- Job: the housing section between a servo motor's stator frame and its brake housing; it carries the brake magnet.
- Datum: front joint face, z = 0, on the shaft axis; z runs toward the brake.
- Both neighbours are 40 mm square with 36 mm bores, and have flutes 7.75 mm square along the corners at 135 and 315°. The rear one begins at z = 8.5.
- Brake magnet: 35 mm across, seated at z = 10.5, with a 13.98 mm pilot 1.5 high and three M2.5 threads on a 21 mm circle at 60, 180 and 300°.
- Inside the 36 mm bore, the stator's resin ends at z = -1.7.
- Two M3 tie screws pass on a 44 mm circle at 45 and 225°; 2 mm earthing pins enter both joints at (-17.4, -10.6).
- The brake's two wires, in a 2.9 mm sleeve, come through at (10.5, 0) and leave on the +x side at y = 3.7, z = 3.9. An M2.5 earth screw sits there at y = -2.6, z = 2.7.
- A gasket 15 mm wide seals on the +x side, across the front joint.
- Load: 0.58 Nm of brake torque. 4,000 a year.

The torque is small: 0.58 Nm on a 10.5 mm radius is 18 N for each of three screws. Position matters more, so both spigots are turned to 35.98 mm and the magnet's pilot hole to 14 mm.

The piece is die-cast in A380, because a deep pocket and an outline with fluted corners come free with the die. The pocket, 33.2 mm wide at its mouth, opens toward the stator. It leaves a 3 mm floor under the magnet and room for screw heads and wires.

The outside has 1.5° of draft, which would leave a gasket on a sloping face. So a pad 16 mm wide on the +x side is cast proud and milled flat at 20 mm from the axis, flush with the frame.

The tie holes are 3.4 mm, cored from both ends and drilled through. One through hole of 2 mm takes the earthing pins of both joints. The wires have 3 mm holes of their own, clear of the M2.5 earth thread.

The part in CadQuery (millimetres):

```python
"""Centre bracket."""

import math
import cadquery as cq

BODY = 40
CORNER_R = 3.5
FLUTE = 7.75  # two opposite corners are fluted, so that a key reaches the flange screws
FLUTE_R = 4
RIDGE_R = 1.5
BORE_D = 36
SPIGOT_PLAY = 0.02
LEAD_IN = 0.3
CAST_STOCK = 0.5
CAST_DRAFT = 1.5
CORE_DRAFT = 3
TIE_PCD = 44
TIE_ANGLES = (45, 225)
TIE_HOLE = 3.4
BOND_PIN = (2, 6)  # ISO 8752; one across each joint clocks the sections and earths them through the sealant
BOND_PIN_AT = (-17.4, -10.6)
FLANGE_T = 5
FRAME_L = 39.5
CENTRE_T = 8.5
FRAME_Z = FLANGE_T
CENTRE_Z = FRAME_Z + FRAME_L
CENTRE_SPIGOT_H = 1.5
CENTRE_STEP_H = 2
CENTRE_WALL = 3
CENTRE_ROOM_D = 33.2
BRAKE_PILOT_D = 14
BRAKE_MOUNT_PCD = 21
BRAKE_MOUNT_ANGLES = (60, 180, 300)
BRAKE_LEAD_HOLE = 3
BRAKE_WAY = (3.7, 48.4)  # y and z at which the brake's pair leaves, away from the phases; this z counts from the motor's front flange face, 44.5 ahead of the part's datum
M25_HOLE = 2.8
EARTH_Z = 47.2  # from the motor's front flange face too
EARTH_Y = -2.6
CENTRE_PAD_W = 16  # milled flush with the frame, under the power cap


def tan(degrees):
    return math.tan(math.radians(degrees))


def polar(radius, degrees):
    return radius * math.cos(math.radians(degrees)), radius * math.sin(math.radians(degrees))


def on_circle(diameter, angles):
    return [polar(diameter / 2, a) for a in angles]


def round_piece(*points):
    """A round piece from half its section, as (radius, z)."""
    return cq.Workplane("XZ").polyline(points).close().revolve(360, (0, 0, 0), (0, 1, 0))


def rounded_polygon(corners):
    """An outline through (x, y, radius)."""
    points = [(x, y) for x, y, _ in corners]
    outline = cq.Sketch().polygon(points + points[:1])
    for x, y, radius in corners:
        if radius:
            outline = outline.vertices(cq.NearestToPointSelector((x, y, 0))).fillet(radius).reset()
    return outline


def body_section(inset=0.0):
    half, flute = BODY / 2 - inset, BODY / 2 - FLUTE - inset
    ridge = max(RIDGE_R - inset, 1)
    side = [(half, half, CORNER_R - inset), (-flute, half, ridge), (-flute, flute, FLUTE_R + inset), (-half, flute, ridge)]
    return rounded_polygon(side + [(-x, -y, r) for x, y, r in side])


def drafted_body(z, height, angle):
    """A length of the body's section that narrows toward +z."""
    end = body_section(height * tan(angle)).moved(cq.Location(cq.Vector(0, 0, height)))
    return cq.Workplane("XY", origin=(0, 0, z)).placeSketch(body_section(), end).loft(ruled=True)


def centre_bracket_casting():
    s, room, lean = CAST_STOCK, CENTRE_ROOM_D / 2, tan(CORE_DRAFT)
    spigot, top = BORE_D / 2 + s, CENTRE_T + CENTRE_STEP_H + s
    floor, hole = CENTRE_T + CENTRE_STEP_H - CENTRE_WALL, BRAKE_PILOT_D / 2 - s
    pad = (
        cq.Workplane("XY", origin=(BODY / 2 + s - BODY / 16, 0, -s))
        .rect(BODY / 8, CENTRE_PAD_W)
        .extrude(CENTRE_T + 2 * s, taper=CAST_DRAFT)
    )
    boss = round_piece((0, -CENTRE_SPIGOT_H), (spigot - 0.1, -CENTRE_SPIGOT_H), (spigot, -s), (spigot - 0.1, CENTRE_T + s), (spigot - 0.2, top), (0, top))
    narrow = room - (floor + CENTRE_SPIGOT_H) * lean
    core = (
        cq.Workplane("XZ")
        .placeSketch(rounded_polygon([(0, -CENTRE_SPIGOT_H, 0), (room, -CENTRE_SPIGOT_H, 0), (narrow, floor, 1.5), (hole + 0.2, floor, 0), (hole - 0.1, top, 0), (0, top, 0)]))
        .revolve(360, (0, 0, 0), (0, 1, 0))
    )
    return drafted_body(-s, CENTRE_T + 2 * s, CAST_DRAFT).union(pad).union(boss).cut(core)


c, spigot, hole = LEAD_IN, (BORE_D - SPIGOT_PLAY) / 2, BRAKE_PILOT_D / 2
top = CENTRE_T + CENTRE_STEP_H
turned = round_piece((hole, -CENTRE_SPIGOT_H - c), (spigot - 2 * c, -CENTRE_SPIGOT_H - c), (spigot, c - CENTRE_SPIGOT_H), (spigot, 0), (BODY, 0), (BODY, CENTRE_T), (spigot, CENTRE_T),
                     (spigot, top - c), (spigot - c, top), (hole + c, top), (hole, top - c))
side = cq.Workplane("YZ", origin=(BODY / 2, 0, 0))

bracket = (
    centre_bracket_casting()
    .intersect(turned)
    .cut(side.rect(2 * BODY, 2 * BODY).extrude(BODY))
    .copyWorkplane(cq.Workplane("XY", origin=(0, 0, top)))
    .pushPoints(on_circle(TIE_PCD, TIE_ANGLES))
    .hole(TIE_HOLE)
    .pushPoints(on_circle(BRAKE_MOUNT_PCD, BRAKE_MOUNT_ANGLES))
    .hole(M25_HOLE)
    .pushPoints([(BRAKE_MOUNT_PCD / 2, 0)])
    .hole(BRAKE_LEAD_HOLE)
    .pushPoints([BOND_PIN_AT])
    .hole(BOND_PIN[0])
    .copyWorkplane(cq.Workplane("YZ", origin=(BODY / 2, 0, 0)))
    .pushPoints([(BRAKE_WAY[0], BRAKE_WAY[1] - CENTRE_Z)])
    .hole(BRAKE_LEAD_HOLE, BODY / 8)
    # M2.5 for the earth terminal
    .pushPoints([(EARTH_Y, EARTH_Z - CENTRE_Z)])
    .hole(2.5, BODY / 8)
)

result = bracket
```
